A thin steel plate carries two lifting arms in a cart-moving robot, and it would bend under them without help. Two of these pieces stiffen it beside each arm, 36 mm to either side of the arm's centreline. Along that line, from the drive axle, the arm pulls the plate up with 1.6 kN at 29 ahead and presses it down with 2.8 kN at 27 behind; the difference is supported near 101 behind. There is 18 mm of height between the plate and the deck, and moving parts of the deck begin 75 ahead and 113 behind. The plate takes M4 screws from below. The yearly need is 800.

This is a short beam in bending, and a stock bar does the job: S235 flat bar, sawn to 180 mm, drilled, tapped and zinc plated.

It runs from 70 ahead to 110 behind, so it covers all three forces and stays clear of the deck's parts at both ends. Standing 15 mm high, it leaves 3 mm under the deck; it is 12 mm wide.

Four M4 threads go right through, at 60 ahead and at 5, 35 and 100 behind. The push at 27 behind would part the plate from the bar, so a screw stands on either side of it, 22 and 8 mm away. The pull at 29 ahead is 31 mm from the nearest screw, but it presses the plate against the bar anyway. The threads weaken the bar, and the one at 35 is worst placed: each bar carries 0.6 kN × 66 mm = 40 N m there, and (12 − 4) × 15²/6 = 300 mm³ remain. That is about 130 MPa against a yield of 235, even if the plate helps with nothing.

The part in build123d (millimetres):

```python
"""Bed bar."""

from build123d import *

BED_BAR_X = (-70, 110)
BED_BAR_SIZE = (12, 15)
BED_BAR_SCREWS = (-60, 5, 35, 100)


def block(x0, x1, y0, y1, z0, z1, mode=Mode.ADD):
    with Locations(((x0 + x1) / 2, (y0 + y1) / 2, (z0 + z1) / 2)):
        Box(abs(x1 - x0), abs(y1 - y0), abs(z1 - z0), mode=mode)


def rod(diameter, z0, z1, at=((0, 0),), plane=Plane.XY, mode=Mode.ADD):
    """Round bars along the plane's normal, from z0 to z1."""
    with Locations(*[plane.location * Pos(x, y, (z0 + z1) / 2) for x, y in at]):
        Cylinder(diameter / 2, abs(z1 - z0), mode=mode)


def bore(diameter, z0, z1, at=((0, 0),), plane=Plane.XY):
    rod(diameter, z0, z1, at, plane, Mode.SUBTRACT)


width, height = BED_BAR_SIZE
with BuildPart() as bar:
    block(*BED_BAR_X, -width / 2, width / 2, 0, height)
    bore(4, 0, height, [(x, 0) for x in BED_BAR_SCREWS])

result = bar.part
```
